Link two AA cells that lie side by side, 15 mm apart, one plus and one minus. The same piece serves four places in a toy set, which makes 400,000 a year.

It slides into a slot in the end wall of a moulded battery bay. The slot is 14.7 deep. At its floor it is 25.8 wide and 0.46 thick, and its draft adds 0.3 to both at the mouth. The cells' axes lie 7.35 above its floor. A hole through that 1.4 mm floor, 3.2 x 1, can be used to hold the piece. It lies midway along the slot, and its 1 mm runs from the slot's outer face toward the cells. From the bay's side, lips cover the slot's outer edges by about 1.3 mm.

On the minus side a coil spring with a bore of 3.9 mm is soldered to it and needs centring. On the plus side the cell's pip presses on it. It carries 0.7 A at most, and cells may leak or stand in damp air.

A flat link in these numbers is a stamping. Brass strip of 0.4 mm conducts well, takes solder and fits the slot with 0.06 to spare at the floor. Nickel plating guards it against damp and keeps the contact clean.

The plate is 25.5 wide and 14.6 high, so it ends just below the bay's edge. Two dimples, 0.7 high, stand 15 mm apart on the cells' axes. Each is 3.8 mm across at its foot. On the minus side that centres the spring for soldering, and on the plus side the dimple meets the pip. Since both are alike, the piece serves either way round.

A tag 2.4 mm wide goes through the hole in the floor and is folded over behind it, so the plate cannot lift when cells are pulled out. The lower corners are cut back to lead it into the slot. A 1.6 mm hole pilots the strip through the die.

CAD program (build123d, mm):

```python
"""Bridge contact."""

import math
from build123d import *

CELL_PITCH = 15
BAY_DEPTH = 14.7
BAY_WALL = 1.4
CELL_Y = -7.35
STRIP, CONTACT_W, CONTACT_H, DIMPLE_D, DIMPLE_H, TAG_W, TAG_FOLD, TAG_PLAY = 0.4, 11, 14.6, 2.4, 0.7, 2.4, 2.4, 0.1
TAG_NECK = BAY_WALL + TAG_PLAY - STRIP
TAG_L = TAG_NECK + math.pi / 2 * 1.5 * STRIP + TAG_FOLD
BRIDGE_CONTACT = (CONTACT_W + CELL_PITCH, [-CELL_PITCH / 2, CELL_PITCH / 2])
DIE_PILOT, DIE_PILOT_D = (0, 4.8), 1.6


def tan(degrees):
    return math.tan(math.radians(degrees))


def plane(axis, at):
    """The sketch plane across an axis: (y, z) across X, (x, z) across Y, (x, y) across Z."""
    return {"X": Plane.YZ.offset(at), "Y": Plane.XZ.offset(-at), "Z": Plane.XY.offset(at)}[axis]


def flipped(points, side):
    return [(side * u, v) for u, v in points]


def cone(at, a, b, d, draft=0, axis="Y"):
    """A round post of diameter d at a, drawn to b. It narrows by the draft, or widens if that is negative."""
    start, end = (plane(axis, s).from_local_coords(at) for s in (a, b))
    base, length = Plane(start, z_dir=end - start), abs(b - a)
    return Solid.make_cone(d / 2, d / 2 - length * tan(draft), length, base) if draft else Solid.make_cylinder(d / 2, length, base)


def contact_outline(width, tag):
    """The contact's outline, with a tag of that length. The origin is midway between the two cells' axes, 7.35 above the slot's floor."""
    low = -BAY_DEPTH - CELL_Y
    high, w = low + CONTACT_H, width / 2 - 0.25
    edge = [(TAG_W / 2, low - tag), (TAG_W / 2, low), (w - 0.5, low), (w, low + 0.8), (w, high - 0.5), (w - 0.5, high)]
    return [*edge, *flipped(edge, -1)[::-1]]


def contact(width, dimples, folded=True):
    """Its tag goes through the bay's floor and is folded over behind it."""
    neck = -BAY_DEPTH - CELL_Y - TAG_NECK
    with BuildPart() as part:
        with BuildSketch():
            Polygon(*contact_outline(width, TAG_NECK if folded else TAG_L), align=None)
            with Locations(DIE_PILOT):
                Circle(DIE_PILOT_D / 2, mode=Mode.SUBTRACT)
        extrude(amount=STRIP)
        add([cone((x, 0), STRIP, STRIP + DIMPLE_H, DIMPLE_D + 2 * DIMPLE_H, 45, "Z") for x in dimples])
        add([cone((x, 0), 0, DIMPLE_H, DIMPLE_D + 2 * DIMPLE_H, 45, "Z") for x in dimples], mode=Mode.SUBTRACT)
        if folded:
            with BuildSketch(Plane.YZ):
                with Locations((neck, 2 * STRIP)):
                    Circle(2 * STRIP)
                    Circle(STRIP, mode=Mode.SUBTRACT)
                    Rectangle(2 * STRIP, 2 * STRIP, align=Align.MAX, mode=Mode.INTERSECT)
                with Locations((neck - 2 * STRIP, 2 * STRIP)):
                    Rectangle(STRIP, TAG_FOLD, align=Align.MIN)
            extrude(amount=TAG_W / 2, both=True)
    return part.part


result = contact(*BRIDGE_CONTACT)
```
